- Job: carry torque from a mitre gear to the wave generator of a strain-wave reducer in a robot's wrist.
- Datum: the gear-side face of the first bearing, z = 0, positive toward the reducer.
- Two bearings with 12 mm bores, from z = 0 to 5 and from 6 to 11. The inner rings may be touched up to 14.5 mm diameter.
- Mitre gear: 10 mm bore, from z = −14 to −1, with a 3 mm cross hole at z = −4. A loose 1 mm ring, 10.1 mm in the bore, stands between gear and bearing.
- Wave generator: 10 mm bore, from z = 12 to 23, with a 3 mm cross hole at z = 19.5.
- Peak torque 1.2 N m, both ways, at up to 4,170 rpm. The gear teeth push sideways with 120 N, 12.4 mm from the bearing's face.
- Runs in grease.

The yearly need is 1,500.

Everything on this shaft is given a place by its neighbours except the way to hold them along the axis. A 14 mm collar, 1 mm wide, does that. It fills the gap between second bearing and wave generator, and touches only the inner ring.

From there the shaft steps down to 12 mm for both bearings and to 10 mm at each end, so every piece slides on from its own side. It is 37 mm long and turned from 42CrMo4.

Gear and generator are held by 3 mm cross pins. A key would carry the torque too, but would leave both free to slide. Each pin carries 1.2/0.010 = 120 N at either side of the shaft.

The 10 mm end bends most at the bearing: 120 × 12.4 = 1,490 N mm, or 15 MPa. Torsion adds 6 MPa of shear. Even with the stress raised round a pin hole, that is little for this steel.

CAD program (FreeCAD, mm):

```python
"""Twist shaft. z runs from the wrist's centre toward the reducer; the brief's datum, the first bearing's gear-side face, is at z = 23."""

import FreeCAD as App
import Part
from FreeCAD import Vector

LEAD_IN = 0.5
REDUCER_6_HUB = (10, 18, 13.5, 24.5)  # of the wave generator: bore, diameter, from, to
BEARING_6801 = (12, 21, 5)
OUTPUT_6_X = 59.5
CARTRIDGE_X = (23, 29)
MITRE_SPAN = (9, 22)
MITRE_BORE = 10
MITRE_PIN_Z = 19
CROSS_PIN = (3, 18)


def cross_hole(d, z):
    return Part.makeCylinder(CROSS_PIN[0] / 2, d + 2, Vector(-d / 2 - 1, 0, z), Vector(1, 0, 0))


def stepped(*steps):
    """Diameters in a row, each as (d, from, to), with the first and the last edge chamfered."""
    rounds = [Part.makeCylinder(d / 2, end - start, Vector(0, 0, start)) for d, start, end in steps]
    body = rounds[0].multiFuse(rounds[1:]).removeSplitter()
    ends = (steps[0][1], steps[-1][2])
    edges = [e for e in body.Edges if any(abs(e.CenterOfMass.z - z) < 1e-4 for z in ends)]
    return body.makeChamfer(LEAD_IN, edges)


MITRE_PIN_HOLE = cross_hole(MITRE_BORE, MITRE_PIN_Z)
HUB_6_X = [OUTPUT_6_X - z for z in REDUCER_6_HUB[:1:-1]]
TWIST_BEARINGS_X = CARTRIDGE_X[0], CARTRIDGE_X[1] + BEARING_6801[2]
HUB_PIN_HOLE = cross_hole(REDUCER_6_HUB[0], HUB_6_X[1] - 3.5)

shaft = stepped(
    (MITRE_BORE, MITRE_SPAN[0], TWIST_BEARINGS_X[0]),
    (BEARING_6801[0], *TWIST_BEARINGS_X),
    (14, TWIST_BEARINGS_X[1], HUB_6_X[0]),
    (REDUCER_6_HUB[0], *HUB_6_X),
)

result = shaft.cut([MITRE_PIN_HOLE, HUB_PIN_HOLE])
Part.show(result)
```
